- Carries a drone's camera gimbal, about 25 g, on four soft rubber mounts.
- Datum: the gimbal's vertical pan axis; x points to the rear.
- Mounts: four, each with a 3.6 mm neck that is pulled through a hole, at x = -1 and 36, y = ±15.5.
- The pan motor hangs below on the axis, held by two M1.6 x 4 screws from above at y = ±4. Its threads are 3.6 mm deep, and the leads of the camera and the other two motors come up through its 3.2 mm bore.
- Above that bore a split nylon bush, 3.2 mm across and 1.5 mm long under its collar, is glued into the plate from above, and keeps the leads off the metal's edge.
- Keep clear of a screw tower 7.4 mm across at x = 44, y = 0, and of sensor leads, 0.8 mm thick, running fore and aft at y = ±21.7.
- Damp, salty air.
- 10,000 a year.

All the interfaces lie in one plane, so this is a flat blank and a press die makes it in one pass through the press. I use 5052 aluminium, 1.5 mm thick, which resists salt and is anodised black. At that thickness a 4 mm screw still has about 2.5 mm of thread in the motor.

The outline is set by its neighbours. Ears reach 4.5 mm beyond each mount's centre, which leaves 2.7 mm of metal beside the hole and stays 1.3 mm inside the sensor leads. The rear edge is notched in the middle to x = 31.5, well short of the screw tower. Between front and rear mounts the plate narrows to 18 mm.

The web between the bore and the screw holes is only 1.5 mm, about one sheet thickness, so the holes are pierced in two stations to keep it from tearing.

The part in CadQuery (millimetres):

```python
"""Gimbal plate."""

import cadquery as cq

GIMBAL = cq.Vector(-128, 0, 42.5)  # where the three axes meet
DAMPERS = [(x, y) for x in (-129, -92) for y in (-15.5, 15.5)]
DAMPER_HOLE = 3.6
SMALL_PCD = 8
SMALL_BORE = 3.2
SMALL_CLEAR = 1.8
PLATE_T = 1.52
PLATE_EAR = 4.5
SMALL_HOLES = (-SMALL_PCD / 2, SMALL_PCD / 2)


def plate_outline():
    """Corners of the gimbal's plate with their radii, about the pan axis."""
    front, rear, y = DAMPERS[0][0] - GIMBAL.x - PLATE_EAR, DAMPERS[-1][0] - GIMBAL.x + PLATE_EAR, DAMPERS[-1][1] + PLATE_EAR
    half = [(front, y, 3), (front + 11, y, 3), (12, 9, 3), (22, 9, 3), (rear - 11, y, 3), (rear, y, 3), (rear, y - 9, 3), (rear - 9, 4, 3)]
    return [(x, -y, r) for x, y, r in half] + half[::-1]


def plate_holes():
    return [(x - GIMBAL.x, y, DAMPER_HOLE) for x, y in DAMPERS] + [(0, y, SMALL_CLEAR if y else SMALL_BORE) for y in (0, *SMALL_HOLES)]


part = (
    cq.Workplane("XY")
    .polyline([c[:2] for c in plate_outline()])
    .close()
    .extrude(PLATE_T)
    .edges("|Z")
    .fillet(plate_outline()[0][2])
)
for x, y, d in plate_holes():
    part = part.pushPoints([(x, y)]).circle(d / 2).cutThruAll()

result = part
```
